Design the servo's output: driven wheel and horn shaft, 1.18 N m at stall, 118 N sideways from a 10 mm horn. Heights start at the lower bearing's underside.

- Bearings, both 6×10×2.5 mm: lower from 0, its inner ring fixed on a post; upper from 7.65, its outer ring fixed in the cover. The cover must lift off by hand.
- Driving pinion: 10 teeth, module 0.6, shift +0.4, 11.25 mm away, teeth 1.4 to 5.55. Reduction 2.7:1. Above it turns a 14.5 mm wheel.
- Shaft seal: O-ring 6×0.7 mm in a 7.05 mm bore, up to 11.05. Cover top: 11.45.
- Horn: 23-tooth spline, 5.9 mm, M3 screw; tip at 15.85.
- Sensor coupler: 2.4 mm D key from below, reaching 4.4, its round side toward the stop pin.
- Stop pin: 1.5×6 mm, 6.1 mm off axis, top at 6.9, opposite the pinion at mid-travel; 193 N.

Travel ±90°. 100,000 a year.

Wheel and shaft are one piece, so no joint carries the 1.18 N m. It is turned from brass C360. The wheel has 27 teeth of module 0.6, and its 146 N over 3.8 mm of mesh gives about 213 MPa at the root, under brass's 310 MPa.

The lower bearing sits inside the wheel, in a 10.01 mm bore, which saves height. The upper journal is 5.99 mm. Both are slip fits, so the cover lifts off and no press goes through the balls. The 7.0 mm shoulder stops 0.25 mm short of the upper bearing. The journal ends in a cone that leads the O-ring on.

A 5.0 mm neck gives the spline broach room to run out. Round the M3 hole it sees about 55 MPa in torsion. The 118 N, taken at mid-spline, 2.5 mm above the neck's foot, adds about 28 MPa in bending; together that is about 100 MPa, under brass's 310 MPa.

The stop pin's blind hole is 1.49 mm across and 4.3 mm deep. It lies behind a tooth that never meshes within ±90°, because only about 0.6 mm of metal is left between the hole and the tooth gaps there. The key hole is a D, so the sensor can't be fitted half a turn out.

CAD program (FreeCAD, mm):

```python
"""Output gear."""

import math
import FreeCAD as App
import Part
from FreeCAD import Vector

LEAD_IN = 0.3


class Gear:
    def __init__(self, module, teeth, shift, backlash=0.02, topped=0.0):
        self.module = module
        self.teeth = teeth
        self.shift = shift
        self.backlash = backlash
        self.topped = topped  # turned off the tip diameter

    @property
    def pitch_d(self):
        return self.module * self.teeth

    @property
    def tip_d(self):
        return self.module * (self.teeth + 2 + 2 * self.shift) - self.topped

    @property
    def root_d(self):
        return self.module * (self.teeth - 2.5 + 2 * self.shift)


PRESSURE_ANGLE = 20
OUTPUT_WHEEL = Gear(0.6, 27, -0.15, topped=0.22)
TOOTH_BREAK = 0.1
SPLINE_TEETH, SPLINE_D, SPLINE_ROOT_D, SPLINE_LAND, SPLINE_FLOOR = 23, 5.9, 5.3, 0.3, 0.12
SPLINE_L, SPLINE_CHAMFER, SPLINE_BREAK, NECK_D, Z_TIP = 3.2, 0.5, 0.15, 5.0, 44.4
COLLAR_D, COLLAR_L, Z_COLLAR = 5.4, 0.5, 40.3  # the journal ends in a 30 degree cone, which leads its bearing and ring on
HORN_SCREW_D, HORN_THREAD_L, HORN_DRILL_D, HORN_DRILL_L = 3.0, 6.0, 2.5, 7.6  # depths
BEARING_BORE, BEARING_D, BEARING_W = 6.0, 10.0, 2.5  # MR106
JOURNAL_D, SEAT_D = BEARING_BORE - 0.01, BEARING_D + 0.01  # g6 and H7: the gear slips over the lower bearing and into the upper, so no press goes through their balls
OUTPUT_FLOAT = 0.25  # under the upper bearing, for the tolerance of two mouldings
RELIEF_D = 8.8
RELIEF_H = 0.2
Z_LOW_BEARING = 28.55
Z_TOP_BEARING = 36.2
Z_OUTPUT_WHEEL, OUTPUT_WHEEL_T, SKIRT_D, SHOULDER_D = 29.25, 4.5, 14.4, 7.0
STOP_R = 6.1
STOP_PIN_IN = 4.3
STOP_HOLE_D = 1.49
KEY_AF = 2.4
KEY_L = 2.0
KEY_DRILL_D = 2.4
KEY_DRILL_L = 2.8
Z_KEY = Z_LOW_BEARING + BEARING_W + RELIEF_H
Z_STOP_PIN = Z_OUTPUT_WHEEL + OUTPUT_WHEEL_T - STOP_PIN_IN


def polar(r, angle):
    return r * math.cos(angle), r * math.sin(angle)


def key_outline(z, width):
    """A D, square toward -X and round toward +X, which fits its socket in one position only."""
    r = width / 2
    arc = Part.Arc(Vector(0, -r, z), Vector(r, 0, z), Vector(0, r, z)).toShape()
    square = Part.makePolygon([Vector(0, r, z), Vector(-r, r, z), Vector(-r, -r, z), Vector(0, -r, z)])
    return Part.Face(Part.Wire([arc, *square.Edges]))


def half_tooth(gear, r):
    """Half the angle that an involute tooth takes at radius r."""
    alpha = math.radians(PRESSURE_ANGLE)
    at_r = math.acos(min(1, gear.pitch_d / 2 * math.cos(alpha) / r))
    thickness = gear.module * (math.pi / 2 + 2 * gear.shift * math.tan(alpha)) - gear.backlash
    return thickness / gear.pitch_d + math.tan(alpha) - alpha - math.tan(at_r) + at_r


def tooth_gaps(gear, z):
    """The gaps between involute teeth, with round roots; one tooth points along +X."""
    tip, root = gear.tip_d / 2 + 0.05 * gear.module, gear.root_d / 2
    foot = root + 0.2 * gear.module
    start = max(foot, gear.pitch_d / 2 * math.cos(math.radians(PRESSURE_ANGLE)))
    radii = [start + (tip - start) * (k / 4) ** 1.5 for k in range(5)]

    def flank(r, side):
        return Vector(*polar(r, side * (math.pi / gear.teeth - half_tooth(gear, r))), z)

    def flank_edges(side):
        """From the foot to the tip."""
        curve = Part.BSplineCurve()
        curve.interpolate([flank(r, side) for r in radii])
        if start > foot:
            return [Part.LineSegment(flank(foot, side), flank(start, side)).toShape(), curve.toShape()]
        return [curve.toShape()]

    root_arc = Part.Arc(flank(foot, -1), Vector(root, 0, z), flank(foot, 1)).toShape()
    tip_arc = Part.Arc(flank(tip, 1), Vector(tip, 0, z), flank(tip, -1)).toShape()
    gap = Part.Face(Part.Wire([root_arc, *flank_edges(1), tip_arc, *flank_edges(-1)[::-1]]))
    return [gap.rotated(Vector(0, 0, 0), Vector(0, 0, 1), (k + 0.5) * 360 / gear.teeth) for k in range(gear.teeth)]


def spline_corners():
    """Corners of the output spline's straight-sided teeth; the turned diameter is left as their lands."""
    half_land, half_root = SPLINE_LAND / SPLINE_D, math.pi / SPLINE_TEETH - SPLINE_FLOOR / SPLINE_ROOT_D
    past = 1.2  # the flanks run on beyond the lands
    tip, half_tip = (SPLINE_ROOT_D + past * (SPLINE_D - SPLINE_ROOT_D)) / 2, half_root + past * (half_land - half_root)
    tooth = [(SPLINE_ROOT_D / 2, -half_root), (tip, -half_tip), (tip, half_tip), (SPLINE_ROOT_D / 2, half_root)]
    return [polar(r, 2 * math.pi * k / SPLINE_TEETH + a) for k in range(SPLINE_TEETH) for r, a in tooth]


def polygon_face(points):
    return Part.Face(Part.makePolygon([*points, points[0]]))


def turned(profile):
    """A half section in the XZ plane, from (diameter, z) corners."""
    return polygon_face([Vector(d / 2, 0, z) for d, z in profile])


def drill_point(d):
    return d / 2 / math.tan(math.radians(59))


def disc_profile(gear, t):
    b, d = TOOTH_BREAK, gear.tip_d
    return [(d - 2 * b, 0), (d, b), (d, t - b), (d - 2 * b, t)]


Z_OUTPUT = Z_LOW_BEARING
OUTPUT_PROFILE = [(d, z - Z_OUTPUT) for d, z in [
    (SKIRT_D - 2 * TOOTH_BREAK, Z_OUTPUT), (SKIRT_D, Z_OUTPUT + TOOTH_BREAK), (SKIRT_D, Z_OUTPUT_WHEEL),
    *[(d, Z_OUTPUT_WHEEL + z) for d, z in disc_profile(OUTPUT_WHEEL, OUTPUT_WHEEL_T)],
    (SHOULDER_D, Z_OUTPUT_WHEEL + OUTPUT_WHEEL_T), (SHOULDER_D, Z_TOP_BEARING - OUTPUT_FLOAT), (JOURNAL_D, Z_TOP_BEARING - OUTPUT_FLOAT),
    (JOURNAL_D, Z_COLLAR - COLLAR_L), (COLLAR_D, Z_COLLAR), (NECK_D, Z_COLLAR), (NECK_D, Z_TIP - SPLINE_L), (SPLINE_D - 2 * SPLINE_BREAK, Z_TIP - SPLINE_L),
    (SPLINE_D, Z_TIP - SPLINE_L + SPLINE_BREAK), (SPLINE_D, Z_TIP - SPLINE_CHAMFER), (SPLINE_D - 2 * SPLINE_CHAMFER, Z_TIP)]]
OUTPUT_SEAT = [(SEAT_D + 2 * LEAD_IN, 0), (SEAT_D, LEAD_IN), (SEAT_D, BEARING_W), (RELIEF_D, BEARING_W), (RELIEF_D, BEARING_W + RELIEF_H)]

top, key = Z_TIP - Z_OUTPUT, Z_KEY - Z_OUTPUT
key_hole = [(0, key + KEY_DRILL_L + drill_point(KEY_DRILL_D)), (KEY_DRILL_D, key + KEY_DRILL_L), (KEY_DRILL_D, key)]
horn_hole = [(HORN_SCREW_D + LEAD_IN, top), (HORN_SCREW_D, top - LEAD_IN / 2), (HORN_SCREW_D, top - HORN_THREAD_L), (HORN_DRILL_D, top - HORN_THREAD_L),
             (HORN_DRILL_D, top - HORN_DRILL_L), (0, top - HORN_DRILL_L - drill_point(HORN_DRILL_D))]
gear = turned([*key_hole, *OUTPUT_SEAT[::-1], *OUTPUT_PROFILE, *horn_hole]).revolve(Vector(0, 0, 0), Vector(0, 0, 1), 360)
gear = gear.cut([gap.extrude(Vector(0, 0, OUTPUT_WHEEL_T)) for gap in tooth_gaps(OUTPUT_WHEEL, Z_OUTPUT_WHEEL - Z_OUTPUT)])

spline = polygon_face([Vector(x, y, top - SPLINE_L) for x, y in spline_corners()]).extrude(Vector(0, 0, SPLINE_L))
gear = gear.cut(Part.makeCylinder(SHOULDER_D / 2, SPLINE_L, Vector(0, 0, top - SPLINE_L)).cut(spline))
gear = gear.cut(key_outline(key, KEY_AF).extrude(Vector(0, 0, KEY_L)))

stop = Vector(STOP_R, 0, Z_STOP_PIN - Z_OUTPUT)
point = drill_point(STOP_HOLE_D)
gear = gear.cut(Part.makeCylinder(STOP_HOLE_D / 2, STOP_PIN_IN, stop))
gear = gear.cut(Part.makeCone(0, STOP_HOLE_D / 2, point, stop - Vector(0, 0, point)))

result = gear.removeSplitter()
Part.show(result)
```
